A large lamp hangs inside the starboard side plate of an underwater vehicle, and needs a holder. The lamp's body is an acrylic tube of 100 mm diameter, up to 0.5 mm under size, and 50 mm long. It lies fore and aft, its axis 83 mm inboard of the plate.

Measured aft from the tube's front end, a frame post blocks the way to the plate as far as 21 mm, and beyond 42 mm the tube must stay free for its locking cord. The plate has two 4.5 mm holes, at 72 and 94 mm, both 10 mm above the lamp's axis.

The lamp weighs about 1.1 kg in air, centred some 57 mm ahead of the midpoint between the holes. Acrylic must not be squeezed hard. Depth 50 m, sea water. Three a year.

Only 21 mm of tube is free to grip, and the screws lie well behind it. So a 17 mm wide band holds the tube just behind the post, and a foot runs aft from it along the plate.

The band is 6 mm thick, with one M4 pinch screw beside the tube. It is drawn only snug. A tube 0.5 mm under size takes up π × 0.5 = 1.6 mm of the 5 mm slit, which so never closes before it grips.

The foot is 14 mm thick and 20 high, with a gusset where it leaves the band. The lamp's 11 N at 57 mm is 0.63 N·m. With the weight itself, that loads the nearer of the two screws, 22 mm apart, with 28.5 + 5.5 = 34 N across its axis. The lamp also hangs 83 mm inboard of the plate, and these 11 × 0.083 = 0.91 N·m tip the foot about its lower edge, 10 mm below the screws. That pulls on the pair with 91 N, some 46 N each. An M4 screw bears both loads easily.

It is printed in PETG, which has some give against acrylic. Standing on the band's front face, it has layers that run round the band, along the pull of the pinch screw.

The part in build123d (millimetres):

```python
"""Starboard lamp bracket, mirrored from the port one.

Its origin lies on the lamp's axis in the band's front face, 22 mm aft of the tube's front end; x runs to port, y aft, z up.
LAMP_BAND_Y and LAMP_SCREWS count y from the post's front face, 6 mm aft of the tube's front end, and z from the vehicle's feet.
"""

from collections import namedtuple
from functools import cache
from build123d import *

Bore = namedtuple("Bore", "at along d depth tap seat fine ream", defaults=(0, None, 0, 0))
WEST = (-1, 0, 0)
AFT = (0, 1, 0)
UP = (0, 0, 1)
ON_FLOOR = (Align.CENTER, Align.CENTER, Align.MIN)
PITCH = {2.5: 0.45, 3: 0.5, 4: 0.7, 5: 0.8, 6: 1}
CLEAR = {2.5: 2.9, 3: 3.4, 4: 4.5, 5: 5.5, 6: 6.6}
SPAN = 500
INNER = SPAN / 2
TUBE = 100
TUBE_SLIT = 5
LAMP_X = 167
LAMP_Z = 377
LAMP_BAND_Y, LAMP_BAND_WIDE, LAMP_BAND, LAMP_FOOT = 16, 17, 6, 14
LAMP_SCREWS, LAMP_PINCH_X, LAMP_EAR_DROP = ((66, 387), (88, 387)), 64, TUBE_SLIT + 7  # the bracket behind the post


def outline(corners, plane=Plane.XY):
    """A polygon with its corners rounded or chamfered."""
    with BuildSketch(plane) as sketch:
        turn = sum(a[0] * b[1] - b[0] * a[1] for a, b in zip(corners, [*corners[1:], corners[0]]))
        Polygon(*[c[:2] for c in (corners if turn > 0 else corners[::-1])], align=None)
        for x, y, size in (c for c in corners if len(c) > 2):
            corner = sketch.vertices().sort_by_distance((x, y, 0))[0]
            fillet(corner, size) if size > 0 else chamfer(corner, -size)
    return sketch.sketch


def across(y):
    """The x-z plane at y; it extrudes aft with a negative amount."""
    return Plane.XZ.offset(-y)


def core_of(hole):
    if hole.ream:
        return round(hole.d) - 0.2
    return round(hole.d - (hole.fine or PITCH[hole.d]), 2) if hole.tap else hole.d


@cache
def hole_shape(d, core, depth, tap, seat):
    steps = [*([seat] if seat else []), *([(d, tap)] if tap else []), *([(core, depth)] if tap < depth else [])]
    corners, z = [(0, -1)], -1
    for wide, end in steps:
        corners, z = [*corners, (wide / 2, z), (wide / 2, end)], end
    with BuildPart() as cutter:
        revolve(outline([*corners, (0, depth + 0.3 * core)], Plane.XZ), Axis.Z)
    return cutter.part


def drill(holes):
    """Holes with the drill's point; threads stand at their major diameter."""
    cutters = [Plane(h.at, z_dir=h.along).location * hole_shape(h.d, core_of(h), h.depth, h.tap or h.ream, h.seat) for h in holes]
    add(cutters, mode=Mode.SUBTRACT)


def rod(at, along, d, long, mode=Mode.ADD):
    with Locations(Plane(at, z_dir=along)):
        Cylinder(d / 2, long, align=ON_FLOOR, mode=mode)


def block(x, y, z, mode=Mode.ADD):
    with Locations((sum(x) / 2, sum(y) / 2, sum(z) / 2)):
        Box(abs(x[1] - x[0]), abs(y[1] - y[0]), abs(z[1] - z[0]), mode=mode)


def make_port_lamp_bracket():
    """A slit band round the lamp's tube, with a foot that runs aft along the side plate."""
    reach, foot_z = INNER - LAMP_X, LAMP_SCREWS[0][1] - LAMP_Z
    end = LAMP_SCREWS[1][0] + 10 - LAMP_BAND_Y
    with BuildPart() as bracket:
        with BuildSketch(across(0)):
            Circle(TUBE / 2 + LAMP_BAND)
            with Locations((TUBE / 2, 0)):
                Rectangle(reach - TUBE / 2, 2 * foot_z, align=Align.MIN)
                Rectangle(LAMP_PINCH_X + 7 - TUBE / 2, LAMP_EAR_DROP, align=(Align.MIN, Align.MAX))
        extrude(amount=-LAMP_BAND_WIDE)
        extrude(outline([(reach - LAMP_FOOT, LAMP_BAND_WIDE), (reach, LAMP_BAND_WIDE), (reach, end, 2), (reach - LAMP_FOOT, end, 2)]), 2 * foot_z)
        extrude(outline([(reach - 26, LAMP_BAND_WIDE), (reach - LAMP_FOOT, LAMP_BAND_WIDE), (reach - LAMP_FOOT, LAMP_BAND_WIDE + 24)]), 2 * foot_z)
        rod((0, 0, 0), AFT, TUBE, LAMP_BAND_WIDE, Mode.SUBTRACT)
        block((0, reach), (0, LAMP_BAND_WIDE), (-TUBE_SLIT, 0), Mode.SUBTRACT)
        drill([Bore((LAMP_PINCH_X, LAMP_BAND_WIDE / 2, -LAMP_EAR_DROP), UP, CLEAR[4], LAMP_EAR_DROP + 2 * foot_z),
               *(Bore((reach, y - LAMP_BAND_Y, foot_z), WEST, CLEAR[4], LAMP_FOOT) for y, z in LAMP_SCREWS)])
    return bracket.part


with BuildPart() as bracket:
    add(make_port_lamp_bracket())
    mirror(about=Plane.YZ, mode=Mode.REPLACE)

result = bracket.part
```
